Between a servo motor's aluminium housing and the plastic outlet of its power lead, something has to keep coolant out and stop the wires from chafing. Taking the centre of the outlet's 24 x 26 mm footprint as datum, with 26 along the motor, the wires pass through an 11 x 4.4 mm slot in the housing, 6.4 mm behind it, where the wall is 2.5 mm thick in the middle and 2.7 mm at the outer wires: four cores of 1.9 mm side by side, 2 mm apart. Two feet of the outlet, 4.6 mm wide, rest on the metal round screws that stand 8.5 mm to each side and 1.5 mm behind the datum, run out to the sides, and hold the gap at 1.15 mm; 50,000 sets a year are built. The screws' holes go right through the wall, and thread lock seals them. The slot's outer edge has a 0.3 mm chamfer, and between the screws the outlet is hollow over a width of 8.7 mm.

Seal and wire guard can be one piece if it is moulded, so I press it in NBR, which stands up to coolant. A flat pad with a separate grommet would be two small parts to fit instead of one.

The pad follows the outlet's footprint and is 1.5 mm thick. The feet stop at 1.15 mm, so it is squeezed by 23 %. Notches 5 mm wide, open to the sides, clear the feet by 0.2 mm all round. On the housing, the narrowest band between a notch and the slot's chamfer is 2.1 mm. On the outlet, 1.65 mm is left between a notch and the hollow, and that is the narrowest place of the seal.

From its underside a bush fills the slot. It is 2.8 mm long, so it covers the metal edge wherever a core lies and stands 0.3 mm proud inside at the middle. Its wall is 0.8 mm, which leaves an opening of 9.4 x 2.8 mm. The four cores take 7.9 x 1.9 mm of that, so they can be drawn through easily.

CAD program (FreeCAD, mm):

```python
"""Outlet pad. Seals the outlet to the housing; its bush lines the slot for the cores."""

import math
import FreeCAD as App
import Part
from FreeCAD import Vector

FRAME = 80
HALF = FRAME / 2
PAD_T, PAD_FITTED = 1.5, 1.15
STATOR_R = 37.5
POWER_OUTLET_Z, POWER_SCREW_Z, POWER_SCREW_X = 85.5, 87, 8.5
POWER_OUTLET = (24, 26, 12.5 - PAD_FITTED)  # width, length, height
WIRE_SLOT_Z = 91.9
WIRE_SLOT = (11, 4.4)
BUSH_WALL = 0.8
DOWN = Vector(0, 0, -1)
POWER_SCREWS = [(x, POWER_OUTLET_Z - POWER_SCREW_Z) for x in (-POWER_SCREW_X, POWER_SCREW_X)]


def slot_face(center, overall, width, z=0):
    """A level slot along x, with round ends."""
    x, y = center
    r = width / 2
    h = overall / 2 - r
    a, b = Vector(x - h, y - r, z), Vector(x + h, y - r, z)
    c, d = Vector(x + h, y + r, z), Vector(x - h, y + r, z)
    return Part.Face(Part.Wire([
        Part.LineSegment(a, b).toShape(),
        Part.Arc(b, Vector(x + h + r, y, z), c).toShape(),
        Part.LineSegment(c, d).toShape(),
        Part.Arc(d, Vector(x - h - r, y, z), a).toShape(),
    ]))


def round_power_screws(width):
    """A notch round each of the outlet's screws, open to its side."""
    return [slot_face((x + math.copysign(3, x), y), 6 + width, width, -1) for x, y in POWER_SCREWS]


width, length, _ = POWER_OUTLET
slot = (0, POWER_OUTLET_Z - WIRE_SLOT_Z)

pad = Part.makeBox(width, length, PAD_T, Vector(-width / 2, -length / 2, 0))
pad = pad.makeFillet(1.5, [e for e in pad.Edges if e.BoundBox.ZLength > PAD_T / 2])
for notch in round_power_screws(5):
    pad = pad.cut(notch.extrude(Vector(0, 0, PAD_T + 2)))

bush = slot_face(slot, *WIRE_SLOT).extrude(DOWN * (HALF - STATOR_R + 0.3))
part = pad.fuse(bush).removeSplitter()

bore = slot_face(slot, *[size - 2 * BUSH_WALL for size in WIRE_SLOT], z=-5)
part = part.cut(bore.extrude(Vector(0, 0, 10)))

result = part.removeSplitter()
Part.show(result)
```
